The ball returns at each end of a slide's carriage are plastic caps, 28.4 mm wide, 8.6 mm high and 6.5 mm deep, held by two M2.5 socket screws with 4.5 mm heads, and this part lies between the heads and the cap so that the joint stays tight for years. From the middle of the cap's ball line, the screws lie 3 mm to each side and 2.1 mm down, and the cap's centre 0.3 mm down; fixed raceways stand 14.8 mm to each side, with a floor 5.5 mm below and free height to 4.5 mm above. It moves with the carriage in grease, and 3,000 a year are needed.

Under a bare screw head, the cap would carry the whole clamping force on a ring between 2.9 and 4.5 mm, only 9 mm². Plastic creeps under that, and the screw goes slack. A stiff plate over the cap's back spreads the force.

Stainless 304, 1 mm thick, is enough, laser cut and tumbled so that no burr works loose near the balls.

The outline follows the cap: 27.8 x 8.6 mm, with 1 mm corners. That leaves 0.9 mm to the raceway on each side, 0.9 mm to the floor and 0.5 mm above. The two 2.9 mm holes sit 1.8 mm below the plate's centre line, where the screws are. The plate is the same on both faces, so it can be turned over, and one part serves both ends of the carriage.

CAD program (build123d, mm):

```python
"""Return plate."""

from build123d import *

CLEARANCE = {2.5: 2.9, 3: 3.4, 4: 4.5}
EDGE = 0.3
BALL_X = 14.5
RAIL_GAP = 0.3
CAP_H = 8.6
CAP_Z = -0.3
CAP_SCREW_X = 3
CAP_SCREW_Z = -2.1
RETURN_PLATE_T = 1
CLAMP_R = 1
SLIDER_X = BALL_X - RAIL_GAP

with BuildPart() as plate:
    with BuildSketch():
        with Locations((0, CAP_Z)):
            RectangleRounded(2 * (SLIDER_X - EDGE), CAP_H, CLAMP_R)
        with Locations((0, CAP_SCREW_Z)), GridLocations(2 * CAP_SCREW_X, 0, 2, 1):
            Circle(CLEARANCE[2.5] / 2, mode=Mode.SUBTRACT)
    extrude(amount=RETURN_PLATE_T)

result = plate.part
```
